Under a turntable's rim, a support roller sits in a welded fork and takes the load as a cart rolls on. This part is the roller's fixed axle.

Measured from the outer face of the first cheek:
- cheeks from 0 to 12 mm and from 74 to 86 mm, both reamed to 25 mm;
- between them a roller 50 mm wide with a ball bearing at each end, 25 mm bore and 15 mm wide, and a loose collar 5 mm long on each side.

Load: 14 kN across the axle, shared by the two bearings, while the roller hardly turns. The axle must come out from one side for service, must not wander, and must not draw the cheeks together. The pit is damp. Quantity: 200 a year.

Each bearing puts 7 kN on the pin, 19.5 mm from the middle of its cheek. That is 137 N m on a 24.98 mm diameter, or 89 MPa, which plain C45 bears without hardening. The 0.02 mm under size lets the pin slide through cheeks and bearings by hand.

It is turned from bar, with a head 32 mm across and 5 mm thick that stops it at one cheek. The other end has an M10 thread, 22 mm deep, for a screw and a large washer. The shank is 86.3 mm long over cheeks that measure 86 mm, so the washer tightens on the pin's end and leaves 0.3 mm free: the pin is held, and the cheeks are not squeezed. A 1 mm chamfer leads it in. No cheek grips the pin, so with a plain round head it would turn with the screw, which could then be neither tightened properly nor loosened. The head therefore has two milled flats, 27 mm across, for a spanner that holds the pin meanwhile. They lie 1 mm outside the shank, so the head still stops the pin all round. It is blackened, which alone does little against the damp, so the whole shank is greased when it is fitted and at each service.

The model, in CadQuery:

```python
"""Roller pin."""

from math import radians, tan
import cadquery as cq

ROLLER = (120, 50)
ROLLER_BEARING = (25, 52, 15)
FORK_T = 12
COLLAR = 6
FORK_GAP = ROLLER[1] + 2 * COLLAR
PIN_L, PIN_HEAD = FORK_GAP + 2 * FORK_T + 0.3, (32, 5)
PITCH = {3: 0.5, 4: 0.7, 5: 0.8, 6: 1, 8: 1.25, 10: 1.5, 12: 1.75, 16: 2, 20: 2.5}


def tapped_hole(size, thread, drilled, mouth=0):
    """Half the section of a blind tapped hole that goes down from z = 0."""
    core = (size - PITCH[size]) / 2
    lead = [(size / 2 + mouth, 0), (size / 2, -mouth / tan(radians(30)))] if mouth else [(size / 2, 0)]
    return [(0, 0), *lead, (size / 2, -thread), (core, -thread), (core, -drilled), (0, -drilled - core * tan(radians(31)))]


PIN_D, PIN_THREAD = ROLLER_BEARING[0] - 0.02, 20
PIN_FLATS = 27  # across the head, for a spanner that holds the pin while its screw is turned

head, r = PIN_HEAD[0] / 2, PIN_D / 2
part = (
    cq.Workplane("XZ")
    .polyline([(0, -PIN_HEAD[1]), (head - 1, -PIN_HEAD[1]), (head, 1 - PIN_HEAD[1]), (head, 0), (r, 0), (r, PIN_L - 1), (r - 1, PIN_L), (0, PIN_L)])
    .close()
    .revolve(360, (0, 0), (0, 1))
)
hole = (
    cq.Workplane("XZ", origin=(0, 0, PIN_L))
    .polyline(tapped_hole(10, PIN_THREAD + 2, PIN_THREAD + 7, mouth=0.5))
    .close()
    .revolve(360, (0, 0), (0, 1))
)
flats = (
    cq.Workplane("XY")
    .pushPoints([(PIN_FLATS, 0), (-PIN_FLATS, 0)])
    .box(PIN_FLATS, PIN_HEAD[0], 4 * PIN_HEAD[1])  # passes clear of the shank
)

result = part.cut(hole).cut(flats)
```
